Five of these hold levels of a robot's chassis 67.5 mm apart, three between the bottom plate and the castor plate and two between a lower post and the plate above. Both end faces bear flat on their neighbours, and on the part's axis an M6 screw or stud enters each end, by up to 16 mm. If the robot grounds on a sill, one of them may carry the whole laden weight, 600 N, along its axis. A castor swings close by, so it must stay inside a 20 mm circle; a spanner has to hold it during assembly. The air is indoor, with an occasional splash from mopping. That makes 1,000 a year.

The length and the M6 threads are given; what is left is the bar. Hexagon bar, 10 mm across flats, gives a spanner its grip without any milling, and a lathe only has to cut it off, face it, drill it and tap it. Free-cutting steel makes that quick, and zinc plating is enough for indoor air.

Each end is threaded 18 mm deep, 2 mm more than the longest stud. With the drill's run-out the two holes are about 22.5 mm deep and leave as much solid bar between them, so studs from both ends can never meet.

The weakest section is the hexagon less the thread, about 58 mm². Under 600 N that is 10 MPa. The size therefore comes from the wall round the thread, 2 mm at the flats, and not from the load.

CAD program (OpenSCAD, mm):

```openscad
// Spacer.

$fn = 96;
eps = 0.01;

WALL = 2.5;  // formed ABS shells
SKIRT_Z = 25;
PLATE_Z = SKIRT_Z + WALL;
PLATE_T = 5;
PLATE_TOP = PLATE_Z + PLATE_T;
PILLAR_AF = 10;
PILLAR_TAP = 18;
CASTOR_H = 100;  // total height, floor to plate top
SPACER_L = CASTOR_H - PLATE_TOP;

// Tapped blind hole from z = 0 down: thread, then three pitches of core hole and the drill's point.
module tapped(d, pitch, deep) {
    core = (d - pitch) / 2;
    rotate_extrude()
        polygon([
            [0, eps],
            [d / 2, eps],
            [d / 2, -deep],
            [core, -deep],
            [core, -deep - 3 * pitch],
            [0, -deep - 3 * pitch - core * tan(31)]
        ]);
}

module spacer(length) {
    difference() {
        cylinder(h = length, r = PILLAR_AF / 2 / cos(30), $fn = 6);
        translate([0, 0, length])
            tapped(6, 1, PILLAR_TAP);
        rotate([180, 0, 0])
            tapped(6, 1, PILLAR_TAP);
    }
}

spacer(SPACER_L);
```
